- Job: guide finished lathe parts from a gate onto a conveyor, and stop them rolling off sideways.
- Datum: x along belt travel from the left cheek's inner face, y from belt middle toward the lathe, z from belt top.
- Belt: y ±123. Frame plate: y 131 to 135, top at z 23.
- Left cheek, 2 mm steel, carries this part. Mouth corners (y, z): (0, 261), (262, 135), (262, 111), (127, 26).
- Hood: roof edge at y 0, z 261; front wall's trim at y -130. Frame trim starts at x 238.
- Open gate: x 10 to 217, lowest edge at y 214, z 84. Its drive, hoses below, starts at y 252, z 144. The conveyor rolls under by hand; its height adjusts.
- Parts: up to 60 x 100 mm and 2.5 kg, wet with coolant. They leave toward +x, lying or standing.
- 60 a year, no press tools.

The part needs a sloping floor and a wall on its right. One 2 mm DC01 sheet, laser-cut, bent once and painted, gives both.

- The floor falls 85 in 135, so parts slide if friction stays below 0.63. It passes over the frame plate and ends 4 outside the belt, so nothing catches.
- Its top lies less than 1 mm under the open gate's edge, and rises 0.63 for each mm toward the lathe. If the conveyor stands 2 mm too far out, the gate strikes the floor, and castors can't be placed so closely by hand. The stand must be set 10 lower before use; that allows 17 mm.
- The floor is 236 wide and welded to the left cheek. A 2.5 kg part at the free side gives 25 N x 234 mm / 106 mm³ = 55 MPa at the weld; impact is to be tested.
- The wall stands 17 clear of the gate, for rolling in by hand. It passes 4 under the gate's drive, or 14 with the stand set lower; whether it clears the hoses is to be tested. Lower down it is cut back: its edge stands upright at y 135 from the floor to z 101, and a rounded corner leads it on straight to y 0, z 231. That leaves 265 open at 100 above the belt. An edge that leans in from the floor's end to y 103 there would be 20 inside the belt's edge, and a part that stands further out would strike it and jam.
- The floor's last 11 run on past the wall without the bend, whose curl would stand 2 above the floor and catch parts.

The part in OpenSCAD (millimetres):

```openscad
// Outfeed chute. Right cheek of the mouth, and the floor that leads the parts onto the belt.
// The brief's datum lies at x 854, y 0, z 722 here; the axes point the same way.

$fn = 96;
eps = 0.01;

T = 2;
BEND = 2 * T;  // outside radius of the bend
OUT_HALF = 135;
OUT_X = [850, 2570];
OUT_Z = [650, 745];
OUT_T = 4;
INSIDE = OUT_HALF - OUT_T;
PULLEY_FACE = INSIDE - 4;
OUT_HOOD_X = [OUT_X[0] + 2, 1090];
OUT_MOUTH = [[262, 857], [262, 833], [PULLEY_FACE, OUT_Z[1] + 3]];

top = 983;
knee = [OUT_HALF, top - 151];  // outside the belt, and above parts that stand 100 high on it
knee_r = 20;

// The floor is folded along the lower edge of the mouth, and runs on past the foot of the wall's upright edge
fold = OUT_MOUTH[2] - OUT_MOUTH[1];
foot = OUT_MOUTH[1] + fold * (knee[0] - OUT_MOUTH[1][0]) / fold[0];
back = knee - foot;
bend_width = norm(foot - OUT_MOUTH[1]) + BEND * (fold * back) / abs(cross(fold, back));
floor_width = norm(fold) - 1;  // ends 4 outside the belt
floor_depth = OUT_HOOD_X[1] - OUT_HOOD_X[0] - T;

// x along the fold, y out of the cheek
module at_fold() {
    translate(OUT_MOUTH[1])
        rotate(atan2(fold[1], fold[0]))
            children();
}

module cheek() {
    translate([0, 0, -T])
        linear_extrude(T)
            difference() {
                offset(r = -knee_r) offset(delta = knee_r)
                    polygon([[0, top], OUT_MOUTH[0], OUT_MOUTH[1], foot, knee, [0, top - 30]]);
                at_fold()
                    translate([-2 * BEND, -BEND])
                        square([norm(fold) + 4 * BEND, 2 * BEND]);
            }
}

function bend_arc(r, from, to, n = 24) =
    [for (i = [0 : n])
        let (a = from + (to - from) * i / n)
        [-BEND + r * cos(a), -BEND + r * sin(a)]];

module floor_section() {
    polygon(concat(
        [[-BEND - eps, 0]],
        bend_arc(BEND, 90, 0),
        [[0, -floor_depth], [-T, -floor_depth]],
        bend_arc(BEND - T, 0, 90),
        [[-BEND - eps, -T]]
    ));
}

module chute_floor() {
    at_fold()
        rotate([90, 0, 90])
            difference() {
                linear_extrude(floor_width)
                    floor_section();
                // no bend past the wall, where its curl would catch parts
                translate([-2 * BEND, -BEND, bend_width])
                    cube([3 * BEND, 2 * BEND, floor_width]);
            }
}

module chute() {
    translate([OUT_HOOD_X[1], 0, 0])
        rotate([90, 0, 90])
            union() {
                cheek();
                chute_floor();
            }
}

chute();
```
